Design the driven wheel of the first gear stage in a robot's waist, made 400 times a year. Its pinion has 21 teeth of module 1.5, each thinned by 0.08 mm, and turns 94.5 mm away; plays and run-out can close the centres by 0.1 mm. The wheel sits on a reducer's input shaft: a flat face, taken as zero, with a spigot 69.95 mm across and 5 mm high and six M5 threads on an 82 mm circle. A fixed tube 55 mm across passes through the middle. The housing leaves a room 168 mm across and 20 mm high above the face. The pinion delivers up to 7.1 N m, the wheel turns at up to 920 rpm, both ways, in grease, and backlash costs the robot accuracy.

A 94.5 mm centre distance at module 1.5 needs 126 teeth in all, so this wheel has 105 and the stage is 5:1. The tooth force is 7.1 / 0.01575 ≈ 450 N, which is light for a 14 mm face.

Each tooth is thinned by 0.08 mm. With the pinion's share that makes 0.16 mm of backlash, which lasts until the centres close by 0.16 / (2 tan 20°) = 0.22 mm. That is about twice what plays and run-out take.

A dish 128 mm across leaves a 9 mm web. The 5 mm heads of the M5 screws then end level with the rim, 6 mm under the roof. The 70 mm bore centres on the spigot, and its lead-in eases fitting.

The wheel is turned from tempered 42CrMo4 and hobbed. Only the teeth are induction-hardened, because heating the whole dish could warp it. The bore is ground last.

The model, in FreeCAD:

```python
"""Waist gear."""

import math
import FreeCAD as App
import Part
from FreeCAD import Vector

LEAD_IN = 0.5
CLEARANCE = {3: 3.4, 4: 4.5, 5: 5.5, 6: 6.6, 8: 9, 10: 11, 12: 13.5, 16: 18}


def polar(radius, angle):
    return Vector(radius * math.cos(math.radians(angle)), radius * math.sin(math.radians(angle)), 0)


def bolt_circle(diameter, count, start=0):
    return [polar(diameter / 2, start + 360 * k / count) for k in range(count)]


def turned(profile):
    """A profile of points (diameter, h), revolved about the Z axis."""
    points = [Vector(d / 2, 0, h) for d, h in profile]
    face = Part.Face(Part.makePolygon(points + points[:1]))
    return face.revolve(Vector(0, 0, 0), Vector(0, 0, 1), 360)


WAIST_MODULE = 1.5
WAIST_TEETH = 105
WAIST_FACE = 14
WAIST_THINNING = 0.08  # off each tooth; the backlash of 0.16 lasts until plays and run-out close the centres by 0.22
WAIST_GEAR_BORE, WAIST_GEAR_WEB, WAIST_GEAR_DISH, WAIST_GEAR_PCD = 70, 9, 128, 82
WAIST_GEAR_HOLES = bolt_circle(WAIST_GEAR_PCD, 6)


def tooth_angle(module, teeth, shift, thinning, radius):
    """Half the angle that an involute tooth of 20 degrees takes at a radius."""
    pressure, pitch = math.radians(20), module * teeth / 2
    at = math.acos(min(pitch * math.cos(pressure) / radius, 1))
    return (math.pi / 2 + 2 * shift * math.tan(pressure) - thinning / module) / teeth + math.tan(pressure) - pressure - math.tan(at) + at


def spline(points):
    curve = Part.BSplineCurve()
    curve.interpolate(points)
    return curve.toShape()


def toothed(flank, teeth):
    """A wheel's outline from one flank, given as (radius, half angle) from root to tip; a tooth stands on +x."""
    edges, step = [], 360 / teeth
    for k in range(teeth):
        rise, fall = [[polar(r, k * step + side * math.degrees(a)) for r, a in flank] for side in (-1, 1)]
        after = polar(flank[0][0], (k + 1) * step - math.degrees(flank[0][1]))
        edges += [spline(rise), Part.Arc(rise[-1], polar(flank[-1][0], k * step), fall[-1]).toShape(),
                  spline(fall[::-1]), Part.Arc(fall[0], polar(flank[0][0], (k + 0.5) * step), after).toShape()]
    return Part.Face(Part.Wire(edges))


def tip_diameter(module, teeth, shift=0):
    return module * (teeth + 2 + 2 * shift)


def spur(module, teeth, thinning, shift=0):
    tip = tip_diameter(module, teeth, shift) / 2
    return toothed([(r, tooth_angle(module, teeth, shift, thinning, r)) for r in (tip - 2.25 * module * (1 - k / 5) for k in range(6))], teeth)


gear = spur(WAIST_MODULE, WAIST_TEETH, WAIST_THINNING).extrude(Vector(0, 0, WAIST_FACE))

# The bore with its lead-in chamfer, and the dish above the web
gear = gear.cut(turned([
    (0, 0),
    (WAIST_GEAR_BORE + 2 * LEAD_IN, 0),
    (WAIST_GEAR_BORE, LEAD_IN),
    (WAIST_GEAR_BORE, WAIST_GEAR_WEB),
    (WAIST_GEAR_DISH, WAIST_GEAR_WEB),
    (WAIST_GEAR_DISH, WAIST_FACE),
    (0, WAIST_FACE),
]))

for p in WAIST_GEAR_HOLES:
    gear = gear.cut(Part.makeCylinder(CLEARANCE[5] / 2, WAIST_GEAR_WEB, p))

result = gear
Part.show(result)
```
